A robot's drive wheel is pressed to the floor by a coil spring under a sheet steel roof. A set screw through the roof adjusts the spring, and this piece gives the screw its hold.

- Datum: the screw's axis and the roof's underside. The roof is 3 mm thick, with an 11 mm hole.
- The screw is M10 x 1.5 and is turned and locked from above.
- It pushes on a spring cup whose back is normally 20 mm below the roof. Leave at least 10 mm to back it off.
- The upward force is 460 N as set and 600 N with the wheel fully raised.
- An upright wall stands 27 mm from the axis.
- Production needs 1,000 a year.

A 3 mm roof would hold only two turns of an M10 thread. This pad is 8 mm thick and holds five.

It sits under the roof, so the spring's push closes the joint and the welds need only keep the pad in place. The 30 mm square spreads 600 N beyond the edge of the 11 mm hole and leaves 10 mm of steel on each side of the thread. It ends 12 mm short of the upright wall. Below it, 12 mm remain to the spring cup for backing off.

The blank is laser-cut from S355 plate, with corners of 4 mm. Its thread is drilled and tapped after welding, because it has to line up with the hole in the roof.

The model, in CadQuery:

```python
"""Spring pad. Welded under the hood's roof; the adjuster runs in it.

The origin is on the screw's axis, in the pad's lower face; the roof's underside is at z = 8.
"""

import cadquery as cq

SEAT_T = 8
ADJUSTER = (10, 45)
SPRING_PAD = 30

result = (
    cq.Workplane("XY")
    .rect(SPRING_PAD, SPRING_PAD)
    .extrude(SEAT_T)
    .edges("|Z")
    .fillet(4)
    .cut(cq.Workplane("XY").circle(ADJUSTER[0] / 2).extrude(SEAT_T))
)
```
